- The first thing a person's leg meets when a slow hospital robot touches them.
- Backing: a flat steel bar 477 mm wide, from 47.5 to 100 mm above the floor. At each end a sheet edge 1.5 mm thick, from 46 to 102 mm above the floor, brings the width to 480 mm. At its top this sheet turns inward over the bar, to 45 mm from the end, and shows a 1.5 mm edge ahead there too, up to 102 mm above the floor.
- Nothing may hang lower than 46 mm above the floor.
- Screws behind the bar, 218 mm either side of centre and 75 mm up, are reached through 18 mm holes.
- Up to 40 mm of depth is free ahead of the bar.
- Force: 25 N at first touch, 1.36 kN against a wall at worst.
- Wiped daily with disinfectant. 20 a year.

The face has to be soft, shed liquid and cover steel edges. Closed-cell foam does not soak up disinfectant as open foam would, and it is cut from sheet without a mould.

At 480 × 56 mm it covers the bar and nearly all of the sheet edges beside it, and stops exactly at the 46 mm limit. Only at the 4 mm radii of the foam's corners do the edges stay bare, set back behind the soft face. A strip that ended level with the bar, at 100 mm, would miss the edges' top 2 mm. That includes the sheet turned in over the bar: 45 mm of steel edge at each end, which a shin can reach when it squashes the foam. So the strip goes up to 102 mm, as high as the edges. It is 25 mm thick and glued flat to the bar. Spread over the whole face, 1.36 kN is only about 52 kPa; a shin or a post loads it more sharply.

Two 18 mm holes match those in the bar, so the screws can be tightened with the foam in place. They sit 1 mm above the strip's middle, so the strip has a right way up.

The model, in OpenSCAD:

```openscad
// Bumper face. The origin is the middle of its glued back, 74 mm above the floor; y points up, and z ahead, away from the bar.

$fn = 96;

SIDES = [-1, 1];
ARM_X = 240;
BAR_BOTTOM = 46;
BAR_TOP = 100;
EDGE_TOP = BAR_TOP + 2;  // the sheet edges at the bar's ends stand higher than the bar
FACE_T = 25;
DRIVER_WAY = 18;
FACE_H = EDGE_TOP - BAR_BOTTOM;
FACE_Z = (EDGE_TOP + BAR_BOTTOM) / 2;
PIN_X = 218;
PIN_Z = 75;
eps = 0.01;

module holes(places, diameter, depth) {
    for (place = places)
        translate([place[0], place[1], -eps])
            cylinder(d = diameter, h = depth + 2 * eps);
}

module rounded(width, length, radius) {
    offset(r = radius)
        square([width - 2 * radius, length - 2 * radius], center = true);
}

difference() {
    linear_extrude(height = FACE_T)
        rounded(2 * ARM_X, FACE_H, 4);
    holes([for (s = SIDES) [s * PIN_X, PIN_Z - FACE_Z]], DRIVER_WAY, FACE_T);
}
```
